Two suspension arms of a robotic mower, 22 mm round, lie end to end across its nose and need a common bearing bracket on the plastic floor; 50,000 brackets a year. From the bracket's centre on the floor, each arm swings on an 8 mm lengthwise pin at 13 mm to its side and 20 mm up, in bushes of 10 mm with 1 mm flanges, and at 8 degrees of rise meets a rubber buffer 3 mm thick and 10 mm across, centred 40.5 mm out. The floor offers 6 mm pegs 24 mm ahead and behind, and M4 screws from below at the same distances, 32 mm to each side; leads leave upward through 14 mm grommets at ±27 mm, and a 10 mm switch faces each arm from behind at ±38 mm, 20.8 mm up. Each pin presses down with up to 335 N and each buffer up with 345 N, in damp air, and rubber boots begin 46.3 mm out.

One piece has to hold both pins in line, so I fold a hat section from 2 mm galvanised sheet. At this volume a progressive die makes it, holes included.

The cheeks stand 24.4 mm apart: 22 for the arm, two flanges of 1 mm and 0.4 mm of play. Each pin's 335 N is shared by two cheeks, so 168 N bears on 10 x 2 mm, or about 8 MPa.

The inside height is 38.7 mm. That leaves 35.7 mm under the buffer, whose outer edge the arm reaches at 8 degrees. The closed top carries the buffers and joins the cheeks, so they can't spread.

Feet on both sides take the screws in pressed-in nuts, so they can be driven from below alone. Two 6.3 mm holes fit over the floor's pegs, which take the twist of the arms and spare the screws. Length is 92 mm, ending just short of the boots. Only the rear cheek is pierced for the switches.

CAD program (build123d, mm):

```python
"""Pivot fork. A hat section that stands on z = 0; its rear cheek holds the lift switches."""

from math import hypot, radians, sin, tan
from build123d import *

WHEEL_R = 85
AXLE_Z = WHEEL_R
ARM_Y = 13
LEAD_HOLE_D = 14
LEAD_HOLE_Y = 27
PIVOT_D, FORK_GAP, FORK_SHEET, FORK_HALF, FORK_HIGH, FORK_FOOT = 8, 24.4, 2, 46, 38.7, 31
FORK_SCREW, FORK_PEG_D = (24, 32), 6  # from the arms' common line and from the middle; the floor's pegs take the arms' yaw
LIFT_SWITCH_Y = 38
LIFT_SWITCH_RISE = 0.8
LIFT_SWITCH_D = 10
CLINCH_HOLE = 5.4  # for a self-clinching nut M4
WALL = 3
FLOOR_Z = 62
CUT = Mode.SUBTRACT
UP = (0, 0, 1)
AFT = (1, 0, 0)
SIDES = (-1, 1)


def slope(angle):
    return tan(radians(angle))


def post(at, d, length, draft=0, way=UP):
    """A round post, pin or bore of diameter d at its foot, which narrows by the draft."""
    plane = Plane(at, z_dir=way)
    return Solid.make_cone(d / 2, d / 2 - length * slope(draft), length, plane) if draft else Solid.make_cylinder(d / 2, length, plane)


def outline(corners):
    """A face in XY through corners (x, y) or (x, y, radius)."""
    path = []
    for before, here, after in zip(corners[-1:] + corners[:-1], corners, corners[1:] + corners[:1]):
        at, r = Vector(*here[:2]), here[2] if len(here) > 2 else 0
        back, on = (Vector(*before[:2]) - at).normalized(), (Vector(*after[:2]) - at).normalized()
        half = radians(back.get_angle(on)) / 2
        path.append([at + back * (r / tan(half)), at + (back + on).normalized() * (r / sin(half) - r), at + on * (r / tan(half))] if r else [at])
    edges = []
    for bend, following in zip(path, path[1:] + path[:1]):
        edges += [Edge.make_three_point_arc(*bend)] if len(bend) > 1 else []
        edges.append(Edge.make_line(bend[-1], following[0]))
    return Face(Wire(edges))


def inset(corners, by):
    """The corners of an outline whose sides have moved inward, all alike or each by its own amount."""
    count = len(corners)
    by = by if isinstance(by, (list, tuple)) else [by] * count
    turn = 1 if sum(a[0] * b[1] - a[1] * b[0] for a, b in zip(corners, corners[1:] + corners[:1])) > 0 else -1
    lines = []
    for a, b, move in zip(corners, corners[1:] + corners[:1], by):
        run = hypot(b[0] - a[0], b[1] - a[1])
        nx, ny = -turn * (b[1] - a[1]) / run, turn * (b[0] - a[0]) / run
        lines.append((nx, ny, nx * a[0] + ny * a[1] + move))
    moved = []
    for k, corner in enumerate(corners):
        (ax, ay, ad), (bx, by_, bd) = lines[k - 1], lines[k]
        cross, r = ax * by_ - ay * bx, corner[2] if len(corner) > 2 else 0
        shrink = min(by[k - 1], by[k], key=abs) * (1 if cross * turn > 0 else -1)
        moved.append(((ad * by_ - ay * bd) / cross, (ax * bd - ad * bx) / cross, r and max(r - shrink, 0.5)))
    return moved


def prism(corners, start, end, draft=0, on=Plane.XY):
    """The outline carried from one level of a plane to another, narrowing by the draft on the way."""
    first = on * Pos(0, 0, start) * outline(corners)
    if not draft:
        return Solid.extrude(first, on.z_dir * (end - start))
    rise = abs(end - start)
    last = outline(inset(corners, [rise * slope(a) for a in draft] if isinstance(draft, (list, tuple)) else rise * slope(draft)))
    return Solid.make_loft([first.outer_wire(), (on * Pos(0, 0, end) * last).outer_wire()], ruled=True)


def fork_holes():
    """y and diameter of the holes in the fork's top, in each foot and in each cheek."""
    return ([(side * LEAD_HOLE_Y, LEAD_HOLE_D) for side in SIDES], [(0, FORK_PEG_D + 0.3), *((side * FORK_SCREW[1], CLINCH_HOLE) for side in SIDES)],
            [(side * ARM_Y, PIVOT_D + 2) for side in SIDES])


half, t, high = FORK_GAP / 2, FORK_SHEET, AXLE_Z - FLOOR_Z - WALL
inside = [(FORK_FOOT, 0, 0), (half, 0, 2 * t), (half, FORK_HIGH, t)]
outside = [(half + t, FORK_HIGH + t, 2 * t), (half + t, t, t), (FORK_FOOT, t, 0)]
section = [*inside, *((-x, z, r) for x, z, r in (*inside[::-1], *outside[::-1])), *outside]
top, feet, cheeks = fork_holes()
with BuildPart() as fork:
    add(prism(section, -FORK_HALF, FORK_HALF, on=Plane.XZ))
    add([post((0, y, FORK_HIGH), d, t) for y, d in top], mode=CUT)
    add([post((way * FORK_SCREW[0], y, 0), d, t) for y, d in feet for way in SIDES], mode=CUT)
    add([post((-20, y, high), d, 40, way=AFT) for y, d in cheeks], mode=CUT)
    add([post((0, side * LIFT_SWITCH_Y, high + LIFT_SWITCH_RISE), LIFT_SWITCH_D + 0.1, 20, way=AFT) for side in SIDES], mode=CUT)

result = fork.part
```
